- Upright back for a 330 mm lift cylinder that rides on a sliding carriage.
- Datum: the mast's lower end. It stands on a plate 40 mm wide, which sends up two M5 screws 27 mm apart, 17 mm deep.
- The cylinder bears on the mast's front face. Its end caps have M4 threads on the middle line, 8 and 322 mm up. The screws must come from behind.
- A cable chain's post screws into one side with an M4 stud 13.5 mm long, 39 mm up. Its axis is 4 mm behind the front face.
- A guide for that chain is clamped to the rear face about 175 mm up, and its height is set at assembly.
- Load: a hand's 100 N at the top, square to the front face.
- Students touch the top end. 30 a year.

A hand at the top bends the mast in its thin direction: 100 N x 328 mm = 33 N m. A 15 x 40 slotted profile in 6063 has a section modulus of about 1,100 mm³ that way, so it sees about 30 MPa.

The 8 mm slot faces the rear and does two jobs. The chain guide clamps anywhere along it, and the cylinder's M4 heads sink into it. Below the slot's floor 6 mm of metal remains, drilled 4.5 mm at both cap heights.

Two cores 27 mm apart run through the profile at tapping size for M5, and I thread them 20 mm deep at the foot.

The side hole for the stud runs between the slot's floor and the front face and grazes one core. I drill it clear for the first 8 mm, so the thread grips in solid metal behind the core.

Sawn to 328 mm, it ends just short of the cylinder's top. Students touch the upper end, and the saw leaves its edges sharp. So all edges of that end, the slot's and the cores' too, are chamfered 0.3 mm before the profile is anodised.

The part in build123d (millimetres):

```python
"""Mast profile."""

from typing import NamedTuple
from build123d import *

WEST = (-1, 0, 0)
BACK = (0, 1, 0)
UP = (0, 0, 1)
SIDES = (-1, 1)
ON_END = (Align.CENTER, Align.CENTER, Align.MIN)
PITCH = {2.5: 0.45, 3: 0.5, 4: 0.7, 5: 0.8, 6: 1.0, 8: 1.25}
TAP_DRILL = {3: 2.5, 4: 3.3, 5: 4.2, 8: 6.8}
CLEARANCE = {3: 3.4, 4: 4.5, 5: 5.5, 6: 6.6, 8: 9.0}
DRILL_POINT = 0.3  # length of a 118 degree point, in diameters
EDGE_BREAK = 0.3  # chamfer on the sawn upper end, which students touch
RAIL = 30
FOOT_H = 3
DECK = FOOT_H + RAIL
SLOT_OPEN, SLOT_LIP, SLOT_W, SLOT_FLANK, SLOT_DEPTH, SLOT_FLOOR = 8.2, 2.1, 16.5, 2.6, 9, 8
BARREL_L = 298
CAP_L = 16
CARRIAGE_TOP = 37
TRAVEL_X = 84
MAST_FOOT_L = 76
MAST_FOOT_T = 8
MAST_T, MAST_W, MAST_L, MAST_R, MAST_CORES = 15, 40, 328, 3, 13.5
FOOT_Z = DECK + CARRIAGE_TOP
MAST_Z = FOOT_Z + MAST_FOOT_T
MAST_LEFT = TRAVEL_X - MAST_FOOT_L / 2
CHAIN_POST_Z = 117
STUD_D = 4
STUD_L = 13.5
STUD_CLEAR = 8
Y_MID = MAST_Z + CAP_L + BARREL_L / 2
Y_CAPS = [Y_MID + s * (BARREL_L + CAP_L) / 2 for s in SIDES]
Y_CHAIN_X = 57


class Bore(NamedTuple):
    """A drilled hole from its mouth: depth at full diameter, thread and its depth, countersink, and whether it is reamed."""
    at: tuple
    along: tuple
    d: float
    depth: float
    tap: float = 0
    tap_depth: float = 0
    sink: float = 0
    ream: bool = False


def plain(at, along, size, wall):
    return Bore(at, along, CLEARANCE[size], wall + 0.5)


def tapped(at, along, size, depth):
    return Bore(at, along, TAP_DRILL[size], depth + 2 * PITCH[size], size, depth)


def facing(at, way, x_dir=None):
    """The place at a point whose z axis points that way."""
    return Plane(origin=at, x_dir=x_dir, z_dir=way).location


def drill(holes):
    for hole in holes:
        with Locations(facing(hole.at, hole.along)):
            Cylinder(hole.d / 2, hole.depth, align=ON_END, mode=Mode.SUBTRACT)
            if hole.tap:
                Cylinder(hole.tap / 2, hole.tap_depth, align=ON_END, mode=Mode.SUBTRACT)
            if hole.sink:
                Cone(hole.sink / 2, 0, hole.sink / 2, align=ON_END, mode=Mode.SUBTRACT)
            with Locations((0, 0, hole.depth)):
                Cone(hole.d / 2, 0, DRILL_POINT * hole.d, align=ON_END, mode=Mode.SUBTRACT)


def mirrored(half):
    """A closed outline from its right half."""
    return half + [(-x, y) for x, y in reversed(half)]


def t_slot(face):
    """The outline of an 8 mm slot that opens toward +y in a face that far from the middle."""
    under = face - SLOT_LIP
    return mirrored([(SLOT_FLOOR / 2, face - SLOT_DEPTH), (SLOT_W / 2, under - SLOT_FLANK), (SLOT_W / 2, under), (SLOT_OPEN / 2, under), (SLOT_OPEN / 2, face)])


def mast_section():
    with BuildSketch() as section:
        Rectangle(MAST_T, MAST_W)
        fillet(section.vertices().group_by(Axis.X)[0], MAST_R)
        Polygon(*t_slot(MAST_T / 2), rotation=90, align=None, mode=Mode.SUBTRACT)
        with Locations(*[(0, s * MAST_CORES) for s in SIDES]):
            Circle(TAP_DRILL[5] / 2, mode=Mode.SUBTRACT)
    return section.sketch


STUD_MOUTH = (Y_CHAIN_X - MAST_LEFT - MAST_T / 2, -MAST_W / 2, CHAIN_POST_Z - MAST_Z)
MAST_HOLES = [
    *[tapped((0, s * MAST_CORES, 0), UP, 5, 20) for s in SIDES],
    *[plain((MAST_T / 2, 0, z - MAST_Z), WEST, 4, MAST_T - SLOT_DEPTH) for z in Y_CAPS],
    Bore(STUD_MOUTH, BACK, CLEARANCE[STUD_D], STUD_CLEAR), tapped(STUD_MOUTH, BACK, STUD_D, STUD_L + 1.1)]

with BuildPart() as mast:
    extrude(mast_section(), MAST_L)
    chamfer(mast.edges().group_by(Axis.Z)[-1], EDGE_BREAK)
    drill(MAST_HOLES)

result = mast.part
```
